Design the front bumper of an 18 kg field robot. It must meet an upright post before the scanner or its guard does, and shield most of the front tyres.

It hangs under a bracket foot 54 mm above the soil, with two M4 threads 72 mm apart. Measure forward from the line through those threads, and sideways from the robot's middle. The scanner's front is at 84 mm and its guard's at 92 mm. The scanner's window begins 60 mm above the soil and must stay clear. At full lock and with the axle fully tilted, the front tyres reach forward to about 37 mm at this height. They cover 130 to 200 mm to each side when straight.

Stay within 140 mm forward and 200 mm to each side, and at least 40 mm above the soil, screws included. The rated knock is 150 N, straight back on the nose. People lift the robot near here. Two a year.

Only 6 mm separates the underside of the bracket's foot from the scanner's view, so the bumper has to be flat and lie below the foot. A 6 mm plate of aluminium 6061, laser cut, takes a frontal knock on edge, where it is stiffest.

The front is an arc 22 mm wide. Its nose reaches 119 mm forward, 27 mm ahead of the guard, and it sweeps back to tips about 171 mm from the middle. That leaves the outer 29 mm of each tyre bare. The tips stay ahead of the tyres at full lock.

Two struts run from the screws to the arc, 85 mm to each side. Between them the knock bends the arc with 150 N x 170 mm / 4 = 6.4 N m; over 484 mm³ that is 13 MPa. So four slots can take weight out of the middle of its width, with solid metal left at the nose. A chamfer mill breaks the edges for the hands.

The model, in build123d:

```python
"""Bumper. Forward is -x, and the line through the threads is x = -284; y = 0 is the robot's middle, z = 0 the plate's underside, 48 mm above the soil."""

from math import acos, atan2, cos, degrees, hypot, radians, sin
from build123d import *

UP = (0, 0, 1)
BOTH = (-1, 1)
CLEAR = {2: 2.4, 3: 3.4, 4: 4.5, 5: 5.5, 6: 6.6}  # ISO 273 medium
PLATE = 6
BRACKET_SCREWS = [(-284, y) for y in (-36, 36)]
BUMPER_TIP, BUMPER_NOSE, BUMPER_W = (-336, 160), -392, 22


def polar(r, angle, centre=(0, 0)):
    return centre[0] + r * cos(radians(angle)), centre[1] + r * sin(radians(angle))


def circles(points, d, mode=Mode.SUBTRACT):
    with Locations(*points):
        Circle(d / 2, mode=mode)


def lever(a, ra, b, rb, mode=Mode.ADD):
    """Two circles and the tangents between them."""
    along, spread = degrees(atan2(b[1] - a[1], b[0] - a[0])), degrees(acos((ra - rb) / hypot(b[0] - a[0], b[1] - a[1])))
    p, q, r, s = polar(ra, along - spread, a), polar(rb, along - spread, b), polar(rb, along + spread, b), polar(ra, along + spread, a)
    add(Face(Wire([Edge.make_line(p, q), Edge.make_three_point_arc(q, polar(rb, along, b), r), Edge.make_line(r, s), Edge.make_three_point_arc(s, polar(ra, along + 180, a), p)])), mode=mode)


rise = BUMPER_TIP[0] - BUMPER_NOSE
r = (BUMPER_TIP[1] ** 2 + rise ** 2) / (2 * rise)
centre, sweep_ = (BUMPER_NOSE + r, 0), degrees(acos(1 - rise / r))
with BuildPart() as bumper:
    with BuildSketch():
        SlotArc(Edge.make_three_point_arc(*(polar(r, 180 + a * sweep_, centre) for a in (-1, 0, 1))), BUMPER_W)
        for (x, y), side in zip(BRACKET_SCREWS, BOTH):
            lever((x, y), 11, polar(r, 180 - side * sweep_ / 2, centre), 8)
        lever(BRACKET_SCREWS[0], 8, BRACKET_SCREWS[1], 8)
        for mid in (-0.75, -0.25, 0.25, 0.75):
            SlotArc(Edge.make_three_point_arc(*(polar(r, 180 + (mid + a * 0.18) * sweep_, centre) for a in (-1, 0, 1))), BUMPER_W - 14, mode=Mode.SUBTRACT)
        circles(BRACKET_SCREWS, CLEAR[4])
    extrude(amount=PLATE, dir=UP)

result = bumper.part
```
